Each guarded hatch or door has a latch with a steel flag, and an inductive safety switch must see that flag when the latch is locked. I need the piece that holds the switch.

Take the inner top edge of the steel frame rail as datum. The rail is 40 mm deep and its top is flat but for 4 mm corner radii. The switch hangs upright with its axis 30 mm inward of the rail, so that the rail stays out of its field. It has an M18 × 1 barrel, 41 mm long under a 22 mm hexagon. The hexagon's seat must lie 5 mm above the rail's top; the sensing face is then 4 mm over the flag.

Someone reaching in may press on the switch with 100 N. The position must not need setting on site. The frame is powder-coated after welding. Quantity: 108 a year.

The seat height settles the thickness: a flat plate 5 mm thick, laid on the rail, puts the hexagon where it belongs with no bend or packing. It is S235, so it can be welded to the rail before coating and never needs setting.

The plate is 70 × 30 mm, sawn from flat bar and drilled. Of its length, 25 mm reaches over the rail, and the rest reaches inward past the switch. The hole is 30 mm from the rail's edge and threaded M18 × 1, so the barrel screws in down to its hexagon and needs no nut. The thread is plugged while the frame is coated. Round the hole, 6 mm of steel is left at both sides and at the end.

A 100 N push straight down on the switch bends the plate most where the rail's flat begins, 34 mm away: 100 × 34 / (30 × 5² / 6) = 27 MPa. A sideways push on the barrel's end acts 38.5 mm below the middle of the plate's thickness, and bends the plate most at the hole, where 12 mm of its width is left: at most 100 × 38.5 / (12 × 5² / 6) = 77 MPa. That is a third of this steel's yield strength of 235 MPa.

The model, in CadQuery:

```python
"""Switch bracket. It lies on a rail, and holds a guard switch over the latch's flag.

The origin is on the switch's axis, at the plate's underside; x points inward, and the rail's inner edge is at x = -30.
"""

import cadquery as cq

SWITCH_THREAD = 18
GUARD_OFF = 30
SWITCH_BRACKET_T = 5


def about(size, middle=0):
    return middle - size / 2, middle + size / 2


xs = (-GUARD_OFF - 25, 15)
ys = about(30)
t = SWITCH_BRACKET_T

result = (
    cq.Workplane("XY")
    .moveTo(sum(xs) / 2, sum(ys) / 2)
    .rect(xs[1] - xs[0], ys[1] - ys[0])
    .moveTo(0, 0)
    .circle(SWITCH_THREAD / 2)
    .extrude(t)
)
```
